A player taps this moving part of a 30 mm arcade button many times a second. Heights are from the panel's face.

- It slides in a bore 24.9 mm wide at -17, growing to 25.2 mm at the rim's top, +3.
- Two slots in the bore, at ±y, 5.6 mm wide, end upwards at -11. They must keep it from coming out.
- At 90° to them, two 7 mm wide snap tabs stand in the wall from -15 to -1.1. They must be free to bend 0.7 mm inwards, button up or down.
- Switch stem: 4.6 mm across, top at -4.5, 0.6 N, 3.5 mm of travel.
- Four 3 mm stops at (±6.2, ±10.8), tops at -5.5, must end the stroke after 3 mm.
- Slaps of 50 N.
- It stays above the rim when pressed, looks like polished gold, and clicks in from above.
- 160,000 a year.

At 160,000 a year this must be one moulding with no assembly work. I use ABS from a polished mould, then metallise it.

The cap is 24.4 mm across, and its skirt stays 0.3 mm or more clear of the bore all round. Its crown stands at +6.5, so its middle is still 0.5 mm above the rim after the 3 mm stroke. The crown is 1.8 mm thick and the skirt 1.2 mm.

The skirt ends at -2.5 and lands on the stops at -5.5. A 50 N slap spreads over about 11 mm², 4.5 MPa, and the switch keeps 0.5 mm in hand. A hollow post, 4.6 mm across, reaches down from the crown to the switch's stem.

Two 5 mm wide legs run down to -13. Their hooks stand 0.7 mm beyond the bore at -11 and meet the slots' ends. The legs are long enough to flex as the part is pushed in.

Where the tabs bend, the skirt has notches 8 mm wide up to +2. When pressed, the notches' tops come down to -1, just above the tabs' tips.

The model, in FreeCAD:

```python
"""Plunger."""

from math import asin, cos, pi, radians, sin, tan
import FreeCAD as App
import Part
from FreeCAD import Vector

FINE_DRAFT = 0.5
ACTION = (30, 33, 24.4)
PLUNGER_H = 6.5
CROWN = 0.7
CUP_DEPTH = 17
CROWN_T = 1.8
PLUNGER_PLAY = 0.25
PLUNGER_DRAFT = 0.75
TAB_W = 7
BARB = 0.7
SKIRT, SKIRT_T, LEG_W, HOOK_Z, HOOK_H = 2.5, 1.2, 5, 11, 2
SKIRT_NOTCH = 2
SWITCH_H = 9
STEM_D = 4.6
STEM_H = 3.5
EDGE_R = 0.9


def lean(height, angle=FINE_DRAFT):
    return height * tan(radians(angle))


def slot(at, width, height, length):
    """A drafted slot along x, open at its foot; width counts at its closed end."""
    foot = width / 2 + lean(height)
    x = -length / 2
    profile = Part.makePolygon([
        Vector(x, -foot, 0),
        Vector(x, foot, 0),
        Vector(x, width / 2, height),
        Vector(x, -width / 2, height),
        Vector(x, -foot, 0),
    ])
    return Part.Face(profile).extrude(Vector(length, 0, 0)).translated(at)


def cup_bore(size, z):
    """Radius of a housing's bore at height z."""
    return size[2] / 2 + PLUNGER_PLAY + lean(z + CUP_DEPTH)


STEM_TOP = SWITCH_H + STEM_H - CUP_DEPTH
size = ACTION

r, edge, end = size[2] / 2, PLUNGER_H - CROWN, -HOOK_Z - HOOK_H
top, leg, hook = r - lean(edge, PLUNGER_DRAFT), r + lean(HOOK_Z, PLUNGER_DRAFT), cup_bore(size, -HOOK_Z) + BARB
under, tube = PLUNGER_H - CROWN_T, STEM_D / 2

crown_r = (top**2 + CROWN**2) / (2 * CROWN)
crown_z = PLUNGER_H - crown_r


def polar(center, radius, angle):
    """Point in the xz plane, with the angle measured from +z towards +x."""
    return center + Vector(radius * sin(angle), 0, radius * cos(angle))


# the rounded edge is tangent to the crown and to the drafted wall
draft = radians(PLUNGER_DRAFT)
crown_center = Vector(0, 0, crown_z)
crown_end = asin((r * cos(draft) - crown_z * sin(draft) - EDGE_R) / (crown_r - EDGE_R)) - draft
wall_start = pi / 2 - draft
edge_center = polar(crown_center, crown_r - EDGE_R, crown_end)

apex = Vector(0, 0, PLUNGER_H)
on_crown = polar(crown_center, crown_r, crown_end)
on_wall = polar(edge_center, EDGE_R, wall_start)

crown_arc = Part.Arc(apex, polar(crown_center, crown_r, crown_end / 2), on_crown).toShape()
edge_arc = Part.Arc(on_crown, polar(edge_center, EDGE_R, (crown_end + wall_start) / 2), on_wall).toShape()
corners = [on_wall] + [
    Vector(x, 0, z)
    for x, z in [
        (leg, -HOOK_Z), (hook, -HOOK_Z), (hook, -HOOK_Z - 0.4), (leg - 0.3, end), (leg - SKIRT_T, end),
        (top - SKIRT_T, under - 0.5), (tube + 0.1, under), (tube, STEM_TOP), (tube - 1, STEM_TOP),
        (tube - 1.1, under), (0, under),
    ]
] + [apex]
outline = Part.Wire([crown_arc, edge_arc] + Part.makePolygon(corners).Edges)
plunger = Part.Face(outline).revolve(Vector(0, 0, 0), Vector(0, 0, 1), 360)

# two legs remain below the skirt
beside_profile = Part.makePolygon([
    Vector(LEG_W / 2 + lean(end + SKIRT), -size[1], end),
    Vector(size[1], -size[1], end),
    Vector(size[1], -size[1], -SKIRT),
    Vector(LEG_W / 2, -size[1], -SKIRT),
    Vector(LEG_W / 2 + lean(end + SKIRT), -size[1], end),
])
beside_legs = Part.Face(beside_profile).extrude(Vector(0, 2 * size[1], 0))
plunger = plunger.cut(beside_legs).cut(beside_legs.mirror(Vector(0, 0, 0), Vector(1, 0, 0)))

# notches give the housing's tabs room to bend, with the plunger up or down
for x in (r, -r):
    plunger = plunger.cut(slot(Vector(x, 0, -SKIRT), TAB_W + 1, SKIRT + SKIRT_NOTCH, 6))

result = plunger
Part.show(result)
```
